Design the wheel centre for a light robot car, 20,000 a year. It joins a rubber tyre to a gearmotor's shaft. Distances run outward from the gearbox's face.

- Shaft: 3 mm, with a flat leaving 2.5 mm. The flat starts at a shoulder at 0.9 mm and the shaft ends at 9.3 mm. A fixed bush stands out to 0.6 mm.
- The gearbox, 12 × 10 mm, reaches back from the face and must not be touched.
- Tyre: its inner pocket is 37.4 mm across and lies from −3.7 to 9.7 mm; the lips on both sides are 28 mm in bore and stretch.
- The wheel is pushed on by hand, with 65 N at most, and needs no tools or loose parts.
- Loads: 39 N upward at the tyre, 0.068 N m of twist.

The tyre sits partly over the gearbox, so the hub is a cup with a central boss, moulded in ABS. A face closes the outer side, 1.6 mm thick at its centre and rim and dished to 1.3 mm between them. Behind it a barrel and twelve ribs carry the tyre, and the ribs stop 10.5 mm from the axis, clear of the gearbox's corners at 7.8 mm. Flange and ribs are up to 0.4 mm a side larger than the tyre's pocket, so the rubber grips.

The boss is 8.8 mm long and stops on the shaft's shoulder, 0.3 mm clear of the bush. A tight bore all along would be hard to push on. Its first 5.2 mm is therefore a 3.04 mm guide, and behind it, in a bore of 2.99 mm, two crush ribs 2 mm long press the shaft against its flat. The flat runs the whole bore without a step and takes the twist at about 20 MPa.

The inner rim is notched into twelve encoder teeth.

The part in CadQuery (millimetres):

```python
"""Hub. The outer face lies at z = 0."""

from math import radians, tan
import cadquery as cq

WHEEL_D, WHEEL_W, TRACK = 43, 19, 84
TYRE_WALL = 2.8
TYRE_STRETCH = 0.4  # a side, over the hub's flange and ribs
HUB_W = WHEEL_W - 2 * TYRE_WALL
HUB_R = WHEEL_D / 2 - TYRE_WALL + TYRE_STRETCH
HUB_WALL, HUB_BARREL_D, HUB_RIB = 1.6, 27.6, 1.2
HUB_TEETH, HUB_NOTCH_W, HUB_NOTCH_DEPTH, HUB_RIB_R = 12, 3.2, 3.5, 10.5  # encoder teeth on the inner side
HUB_BOSS_D = 6.2
HUB_CENTRE_D, HUB_DISH_D, HUB_DISH = 7, 23, 0.3  # the face is dished between its centre and its rim
HUB_SLIT_W, HUB_SLIT_R = 0.6, 7
HUB_PRESS = 0.01  # on the motor shaft, between the ribs
CRUSH, CRUSH_RIB_D, CRUSH_L, CRUSH_ANGLE = 0.15, 0.3, 2, 45  # two short ribs in the bore, crushed by the shaft, press its flat home
HUB_PLAY = 0.04  # up to the ribs the bore only guides the shaft, so that the wheel goes on by hand
DRAFT = 0.6
HUB_DRAFT = 1
LEAD_IN = 0.3
GEARBOX_L = 9
SHAFT_D = 3
SHAFT_FLAT = 2.5
SHAFT_SHOULDER = 0.9
CLAMP_X = 24
CLAMP_L = 12
GEARBOX_X = CLAMP_X + CLAMP_L / 2 + GEARBOX_L
HUB_BOSS_L = (TRACK + HUB_W) / 2 - GEARBOX_X - SHAFT_SHOULDER  # pressed home, the boss stops on the shaft's shoulder, clear of the bush
ROOT_R = 0.5  # at the roots of the hub's walls


def slope(height, draft=DRAFT):
    """How far a moulded wall leans over this height."""
    return height * tan(radians(draft))


def d_section(diameter, across):
    """The section of the N20 shaft, with its flat toward +y."""
    return cq.Sketch().circle(diameter / 2).push([(0, across)]).rect(diameter, diameter, mode="s")


depth, outer, inner = HUB_W - HUB_WALL, HUB_BARREL_D / 2, HUB_BARREL_D / 2 - HUB_WALL - 0.2
back = cq.Workplane("XY", origin=(0, 0, -HUB_WALL))
# The lead-in spares the flat's end, which stops on the shaft's shoulder
lead_in = cq.Workplane(
    obj=cq.Solid.makeCone(SHAFT_D / 2 + 0.4, SHAFT_D / 2 - 0.6, 1, cq.Vector(0, 0, -HUB_BOSS_L))
).intersect(
    cq.Workplane("XZ")
    .workplane(offset=SHAFT_D / 2 - SHAFT_FLAT + LEAD_IN)
    .rect(3 * SHAFT_D, 3 * HUB_BOSS_L)
    .extrude(SHAFT_D)
)

hub = (
    cq.Workplane("XZ")
    .polyline([
        (0, 0), (0, -HUB_BOSS_L), (HUB_BOSS_D / 2, -HUB_BOSS_L),
        (HUB_BOSS_D / 2 + slope(HUB_BOSS_L - HUB_WALL, HUB_DRAFT), -HUB_WALL),
        (inner, -HUB_WALL), (inner + slope(depth, HUB_DRAFT), -HUB_W),
        (outer - slope(depth, HUB_DRAFT), -HUB_W), (outer, -HUB_WALL),
        (HUB_R, -HUB_WALL), (HUB_R - slope(HUB_WALL), 0),
        (HUB_DISH_D / 2 + HUB_DISH, 0), (HUB_DISH_D / 2, -HUB_DISH),
        (HUB_CENTRE_D / 2 + HUB_DISH, -HUB_DISH), (HUB_CENTRE_D / 2, 0),
    ])
    .close()
    .revolve(360, (0, 0, 0), (0, 1, 0))
    .edges(cq.selectors.BoxSelector(
        (1 - HUB_R, 1 - HUB_R, -HUB_WALL - 0.1), (HUB_R - 1, HUB_R - 1, -HUB_WALL + 0.1), boundingbox=True
    ))
    .fillet(ROOT_R)
)

ribs = (
    back.polarArray((HUB_RIB_R + HUB_R - 0.05) / 2, 0, 360, HUB_TEETH)
    .rect(HUB_R - 0.05 - HUB_RIB_R, HUB_RIB)
    .extrude(-depth, taper=DRAFT)
)
notches = (
    cq.Workplane("XY", origin=(0, 0, -HUB_W))
    .polarArray((inner + outer) / 2, 180 / HUB_TEETH, 360, HUB_TEETH)
    .rect(2 * HUB_WALL, HUB_NOTCH_W)
    .extrude(HUB_NOTCH_DEPTH, taper=2)
)
hub = hub.union(ribs).cut(notches)

# N20 D shaft, 3 x 2.5, pressed in on crush ribs, with a lead-in
bore = (
    cq.Workplane("XY")
    .placeSketch(d_section(SHAFT_D - HUB_PRESS, SHAFT_FLAT - HUB_PRESS))
    .extrude(-HUB_BOSS_L)
)
# The flat runs through the guide without a step, and carries the torque over its whole length
guide = (
    cq.Workplane("XY", origin=(0, 0, -HUB_WALL - CRUSH_L))
    .placeSketch(d_section(SHAFT_D + HUB_PLAY, SHAFT_FLAT + (HUB_PLAY - HUB_PRESS) / 2))
    .extrude(-HUB_BOSS_L)
)
crush_rib = (
    cq.Workplane("XZ")
    .polyline([
        (0, 0), (CRUSH_RIB_D / 2, 0), (CRUSH_RIB_D / 2, -CRUSH_L),
        (HUB_PLAY, -CRUSH_L - LEAD_IN), (0, -CRUSH_L - LEAD_IN),
    ])
    .close()
    .revolve(360, (0, 0, 0), (0, 1, 0))
    .val()
)
crush_ribs = back.polarArray(
    (SHAFT_D + CRUSH_RIB_D) / 2 - CRUSH, -90 - CRUSH_ANGLE, 2 * CRUSH_ANGLE, 2
).eachpoint(lambda loc: crush_rib.moved(loc))
slit = cq.Workplane("XY", origin=(0, -HUB_SLIT_R, -HUB_WALL)).box(
    HUB_SLIT_W, HUB_SLIT_R, HUB_WALL, centered=(True, False, False)
)
hub = hub.cut(bore).cut(guide).union(crush_ribs).cut(lead_in).cut(slit)

result = hub
```
